A gripper jaw has to carry a claw that hangs below it, and this part links the two. We need 800 a year.

Take the middle of the jaw's top edge as datum, y upward, z outward from the jaw's face. The jaw face is 44 mm wide and 28 mm high, with M4 threads at x = ±14, y = −6. The claw's heel lies in the same plane, 20 mm wide, from y = −34 to −48, with M4 threads at x = ±5, y = −38.

In an emergency stop a cassette pushes the claw inward with 150 N at y = −70. The claw also carries half of an 8 kg cassette. The cassette's rail begins at y = −66, and a camera cover stands 62 mm to one side of the middle. The jaw travels 18 mm outward. Clean indoor air; keep it light.

The 150 N push bends the part about the jaw, so thickness and the side bars decide it. I mill it from 6061-T6 plate and anodise it.

It is a frame 68 mm wide, 48 mm high and 6 mm thick, ending 18 mm above the rail. A 56 × 21 mm window takes out weight and leaves a 6 mm bar on each side. Where the bars reach full slenderness, the lever to the load is about 52 mm: 150 × 52 / (2 × 6 × 6² / 6) = 108 MPa, less than half the alloy's yield.

The claw pulls on the middle of the lower bar, between the side bars. A ledge 6 mm high and 16 mm deep along the bottom edge stiffens that span. It stays 0.5 mm clear of the claw screws' heads. The window's corners have a 4.5 mm radius, which an ordinary end mill cuts. Four plain 4.5 mm holes take the M4 screws.

The model, in CadQuery:

```python
"""Finger. A frame that carries a claw under the gripper."""

import cadquery as cq

CLEAR = {2.5: 2.9, 3: 3.4, 4: 4.5, 5: 5.5, 6: 6.6, 8: 9, 10: 11}


class GRIPPER:
    top = -28


class FINGER:
    wide = 68
    thick = 6
    bottom = -76
    ledge = (16, 6)
    sill = -62
    window = (56, 21)
    screws = [(-14, -34), (14, -34)]


class CLAW:
    screws = [(-5, -66), (5, -66)]


def finger_holes():
    """The finger lies on its back: x across, y up the tool, z outward. The origin is 28 mm above the middle of the jaw's top edge, in the plane of the jaw's face."""
    return cq.Workplane("XY").pushPoints(FINGER.screws + CLAW.screws).circle(CLEAR[4] / 2).extrude(FINGER.thick)


def finger_window():
    return (
        cq.Workplane("XY")
        .center(0, FINGER.sill + FINGER.window[1] / 2)
        .rect(*FINGER.window)
        .extrude(FINGER.thick)
        .edges("|Z")
        .fillet(4.5)
    )


plate = cq.Workplane("XY", origin=(0, FINGER.bottom, 0)).box(
    FINGER.wide, GRIPPER.top - FINGER.bottom, FINGER.thick, centered=(True, False, False)
)
ledge = cq.Workplane("XY", origin=(0, FINGER.bottom, 0)).box(
    FINGER.wide, FINGER.ledge[1], FINGER.ledge[0], centered=(True, False, False)
)
finger = plate.union(ledge).cut(finger_window()).cut(finger_holes())

result = finger
```
